Inside a small plastic cup, a coil spring of 3.3 mm outside diameter presses with about 3 N towards a thyristor chip. The part wanted here passes that force to the head of a contact wire, 1 mm across, and keeps spring and wire apart electrically at up to 125 °C. It slides in the cup's 3.7 mm bore. The wire is 0.4 mm thick and has a right-angle bend of 1 mm centreline radius, and this part is threaded on over that bend from the far end. Up to 1.2 mm of height is free between chip and spring, of which the wire's head takes 0.2 mm. Production is 20,000 a year.

The part is a tiny insulator loaded only in compression, which suits alumina. It does not creep at 125 °C as a plastic could. A plain bead can be pressed and fired with no machining.

The outside is 3.4 mm: wide enough to seat the whole 3.3 mm spring, with 0.15 mm play a side in the cup.

Length and bore are settled by the wire's bend. A bead 1 mm long needs 1.2 − √(0.8² − 0.5²) = 0.58 mm to slide round it. The bore is 0.7 mm, which passes the bend but still stops the 1 mm head.

The part in FreeCAD (millimetres):

```python
"""Gate plunger."""

import FreeCAD as App
import Part
from FreeCAD import Vector

PLUNGER_D, PLUNGER_H, PLUNGER_BORE = 3.4, 1, 0.7  # short enough to slide round the wire's bend
diameter = PLUNGER_D
height = PLUNGER_H
bore = PLUNGER_BORE

piece = Part.makeCylinder(diameter / 2, height)
if bore:
    piece = piece.cut(Part.makeCylinder(bore / 2, height + 2, Vector(0, 0, -1)))

result = piece
Part.show(result)
```
